Design the window for one eye of a toy robot. It covers a colour lamp, should look black while the lamp is off, and must glow evenly when it is on.

It fills a round hole of 9.4 mm in a drum wall 1.5 mm thick. The hole's axis runs straight to the front, 12.9 mm to the robot's right of the drum's centre plane and 20.7 mm above the ground. There the drum's outside radius is 34.6 mm, and it shrinks by 0.023 mm for each mm of height. The outside should be flush, with no edge for fingernails.

Behind the wall, a light tube with a 7.8 mm bore ends at radius 31.85 mm from the drum's axis. Toward the middle, a neighbouring part reaches 5.5 mm from the centre plane. Children prod it with their fingers. We use 60,000 a year.

Light-diffusing smoked polycarbonate hides the unlit lamp behind it, lets its colour through as an even glow and stands prodding. The lens is injection moulded in one piece.

The lens's faces are smooth and a plain smoked grade does not scatter light, so the lamp would show through it as a bright spot. The scatter also makes the unlit lens a little greyer, so the grade's tint is chosen on samples 2.5 mm thick, as the lens is, with the lamp on and off.

A 9.2 mm plug fills the hole with 0.1 mm all round. Its front follows the drum's cone, so it lies flush although the hole is well off the centre plane.

Behind the wall a flange 1 mm wide and 1 mm thick, 11.2 mm across, follows the wall's inside and gives a ring to bond. It stops the lens from coming out to a child. A prod from outside loads the bond instead, and the end of the light tube, about 0.2 mm behind the flange, then catches the lens. The flange ends 7.3 mm from the centre plane, clear of the neighbouring part.

The model, in FreeCAD:

```python
"""Right lens, of light-diffusing smoked polycarbonate."""

import FreeCAD as App
import Part
from FreeCAD import Vector

PLAY = 0.1  # a side, where mouldings locate each other
FOOT_R, FOOT_Z = 35.0, 2.8
SEAM_Z = 38.7
DOME_R, BAND_Z = 34.1, 41.3
WALL = 1.5
FACE_Z = 20.7
EYE_D, EYE_X = 9.4, 12.9
LENS_PLAY, FLANGE_W, FLANGE_T = 2 * PLAY, 1.0, 1.0


def drum_r(z):
    return FOOT_R + (DOME_R - FOOT_R) * (z - FOOT_Z) / (BAND_Z - FOOT_Z)


def drum_cone(inset, bottom=FOOT_Z, top=SEAM_Z):
    """All that lies deeper than inset behind the drum's outside."""
    return Part.makeCone(drum_r(bottom) - inset, drum_r(top) - inset, top - bottom, Vector(0, 0, bottom))


def window(x, z, width):
    """A round bar along Y through the drum's front."""
    return Part.makeCylinder(width / 2, 18, Vector(x, -(FOOT_R - 12), z), Vector(0, -1, 0))


def flanged(x, z, width):
    """A plug that fills an opening in the drum, with a flange that lies on the wall's inside."""
    flange = window(x, z, width + 2 * FLANGE_W).common(drum_cone(WALL))
    plug = window(x, z, width).common(drum_cone(0))
    plug = plug.fuse(flange).removeSplitter()
    return plug.cut(drum_cone(WALL + FLANGE_T)).removeSplitter()


def make_right_lens():
    """A smoked window, flush with the drum, that looks black until its lamp is lit."""
    return flanged(-EYE_X, FACE_Z, EYE_D - LENS_PLAY)


result = make_right_lens()
Part.show(result)
```
